Hold a 15.5 kg battery pack down in a floor vehicle that jolts over sills; 300 a year. The pack's foot stands in a shallow recess, so only lifting and tilting remain. Heights are from two seats beside the pack.

- Each seat has an M5 thread; the two are 282 mm apart, with the pack midway.
- The pack is 248 mm wide and its top is 105 mm up. On top, a handle and a plug leave free the strip from 43 mm ahead of the screws to 34 mm behind them.
- The vehicle's cover is 123 mm up.
- A foam strip, 30 mm wide, 220 long and 6 thick, goes between and should be squeezed by a third.
- Upward load: 75 N.
- The pack's end has bare 48 V terminals. The part is handled near them at every battery change.

Two screws and a pack between them call for a bridge. I cut it from 2 mm mild steel sheet and bend it four times, which needs no special tool at 300 a year.

Its underside is 109 mm above the seats, 4 mm over the pack, so the 6 mm foam is squeezed by the third that is asked. The legs stand 2.5 mm off the pack on each side, so it drops over without forcing. The strap is 40 mm wide. That covers the foam and fits between handle and plug, and its top stays 12 mm under the cover.

If the 75 N spreads along the 257 mm span, the bending is 2.4 N m, or 90 MPa in the 40 x 2 mm section, which mild steel takes. The foot holes are 6 mm for M5 screws, because four bends add up some scatter in width. Powder coating keeps rust off the strap, but doesn't make it safe near the terminals: the coat is only about 0.1 mm thick, thinner on the cut edges, and it chips, so a dropped strap can still short the pack. Each terminal therefore needs a push-on insulating cap while the strap is handled. The caps belong to the pack, so I ask its designer to order them with every pack: closed in front and at least 8 mm deep inside, as the terminals stand 8 mm out of the pack's end. The cap goes on as soon as the lead is off, before the strap is loosened, and a new pack keeps its caps until the strap is screwed down.

CAD program (FreeCAD, mm):

```python
"""Battery strap."""

import FreeCAD as App
import Part
from FreeCAD import Vector

POST_SEAT_Z = 104
SEAT_Z = 37
BATTERY = (172, 248, 172)
STRAP_T = 2
STRAP_W = 40
STRAP_SCREW_Y = 141
PAD_SQUEEZED = 4
FREE_HOLE = {3: 3.4, 4: 4.5, 5: 5.5, 6: 6.6, 8: 9, 10: 11}
SIDES = (-1, 1)


def holes(piece, points, d, z0, z1):
    """The piece with round holes from z0 to z1 at points."""
    return piece.cut([Part.makeCylinder(d / 2, z1 - z0, Vector(x, y, z0)) for x, y in points])


STRAP_INSIDE, STRAP_RISE, STRAP_END = BATTERY[1] / 2 + 2.5, SEAT_Z + BATTERY[2] + PAD_SQUEEZED - POST_SEAT_Z, STRAP_SCREW_Y + 10

t, y = STRAP_T, STRAP_INSIDE
inner, outer = [(y, STRAP_RISE), (y + t, t)], [(y + t, STRAP_RISE + t), (y, 0)]
half = [inner[0], outer[1], (STRAP_END, 0), (STRAP_END, t), inner[1], outer[0]]
section = half + [(-a, b) for a, b in half[::-1]]
points = [Vector(-STRAP_W / 2, a, b) for a, b in section]
piece = Part.Face(Part.makePolygon(points + points[:1])).extrude(Vector(STRAP_W, 0, 0))
for corners, radius in ((inner, t), (outer, 2 * t)):
    middles = [Vector(0, s * a, b) for a, b in corners for s in SIDES]
    edges = [e for e in piece.Edges if any(e.CenterOfMass.distanceToPoint(m) < 0.01 for m in middles)]
    piece = piece.makeFillet(radius, edges)
piece = holes(piece, [(0, s * STRAP_SCREW_Y) for s in SIDES], FREE_HOLE[5] + 0.5, 0, t)

result = piece
Part.show(result)
```
